Behind a moving table box hangs a drip tray, and the same support must hold the travelling end of the cable chain. Measure from the box's underside, its centreline and its rear face. The box has M4 threads at x ±40, 5 mm up. The tray is 281 × 70 mm, centred at x −46, starts 3 mm behind the box and stands 35 mm up; full, it weighs about 0.6 kg. Pockets in its floor, 6.5 mm wide and 3.5 deep, fit over screw heads at x −102.5 and −91.5, 40 mm back, and at x 55, 38 mm back. The chain's 24 mm wide bracket hangs from the first two, with its top at 33 mm. Cables enter the box through a 14 mm grommet at x −58, 19 mm up. The table starts and stops at about 2.5 m/s². One per machine, 120 a year.

Tray floor and chain bracket are 2 mm apart, so the support is a 2 mm sheet. I use one angle in 5052-H32, which takes a tight bend. It is laser cut with all its holes and bent once, 2 mm inside radius, then anodised.

The upright leg is 35 mm high and lies against the box. The flat leg reaches 70 mm back. At 182 mm long it covers all three locating screws, while the tray overhangs at both ends. A full tray weighs about 6 N and acts 38 mm out, so the bend sees 228 / 121 ≈ 2 MPa.

The two chain screws do double duty: their heads stand up into the tray's pockets. Together with a third screw they stop the tray from sliding, yet it lifts off without tools for emptying. The 14 mm hole in the upright leg lines up with the one in the box's wall, so one grommet holds in both.

The model, in build123d:

```python
"""Shelf. Origin: the middle of the box's underside, z up; the box's rear face lies at y = 81.5."""

from build123d import *

UP = (0, 0, 1)
BACK = (0, 1, 0)
CLEARANCE = {3: 3.4, 4: 4.5, 5: 5.5, 6: 6.6}
POINT = 0.3  # height of a 118 degree drill's point, in diameters


def pair(a, b):
    return [(-a, b), (a, b)]


def xy(pattern, z):
    return [(a, b, z) for a, b in pattern]


def xz(pattern, y):
    return [(a, y, b) for a, b in pattern]


Y_AXIS = dict(length=520, motor=-226.5, idler=231, rail=460, rail_at=10, holes=8, first=-140, last=160, now=16.5, block=251.75)
Y_BEAM_Y = 382
TABLE_D = 163
TABLE_PLATE = 10
TABLE_Y = Y_BEAM_Y - Y_AXIS["now"]
TRAY_W = 70
TRAY_Z = 35
TRAY_Y = TABLE_D / 2 + 3 + TRAY_W / 2
SHELF_T, SHELF_SCREWS, SHELF_FROM, SHELF_TO = 2, pair(40, TABLE_PLATE / 2), -112, 70
TABLE_CABLE_HOLE, TABLE_CABLE_D = (-58, 19), 14
CHAIN_X = -97
CHAIN_END = 480
CHAIN_MOVING = [(CHAIN_X + s, CHAIN_END + 7) for s in (-5.5, 5.5)]
CHAIN_ON_SHELF, TRAY_PIN = [(x, y - TABLE_Y) for x, y in CHAIN_MOVING], (55, TRAY_Y)  # these screws' heads locate the tray


def facing(spot, way):
    return Location(Plane(spot, z_dir=way))


def turned(outline):
    """A solid about z from its (radius, z) outline."""
    with BuildPart() as solid:
        with BuildSketch(Plane.XZ):
            Polygon(*outline, align=None)
        revolve(axis=Axis.Z)
    return solid.part


def slab(x0, x1, y0, y1, z0, z1, mode=Mode.ADD):
    with Locations(((x0 + x1) / 2, (y0 + y1) / 2, (z0 + z1) / 2)):
        Box(abs(x1 - x0), abs(y1 - y0), abs(z1 - z0), mode=mode)


def cut_hole(spots, way, outline, **sizes):
    """Sinks a hole of this (radius, -depth) outline at each spot of a face that looks along way. The sizes name its tools."""
    cutter = turned(outline)
    with Locations(*[facing(spot, way) for spot in spots]):
        add(cutter, mode=Mode.SUBTRACT)


def drill(spots, way, d, depth, through=True):
    cut_hole(spots, way, [(0, 0), (d / 2, 0), (d / 2, -depth), (0, -depth - (0 if through else POINT * d))], kind="drill", d=d, depth=depth, through=through)


back = TABLE_D / 2
with BuildPart() as shelf:
    slab(SHELF_FROM, SHELF_TO, back, back + SHELF_T, 0, TRAY_Z)
    slab(SHELF_FROM, SHELF_TO, back, back + TRAY_W, TRAY_Z - SHELF_T, TRAY_Z)
    bends = [e for e in shelf.edges().filter_by(Axis.X) if e.center().Y < back + 2 * SHELF_T and e.center().Z > TRAY_Z / 2]
    fillet(min(bends, key=lambda e: e.center().Z), SHELF_T)
    fillet(shelf.edges().filter_by(Axis.X).group_by(Axis.Z)[-1].sort_by(Axis.Y)[0], 2 * SHELF_T)
    drill(xz(SHELF_SCREWS, back + SHELF_T), BACK, CLEARANCE[4], SHELF_T)
    drill(xz([TABLE_CABLE_HOLE], back + SHELF_T), BACK, TABLE_CABLE_D, SHELF_T)
    drill(xy(CHAIN_ON_SHELF + [TRAY_PIN], TRAY_Z), UP, CLEARANCE[3], SHELF_T)

result = shelf.part
```
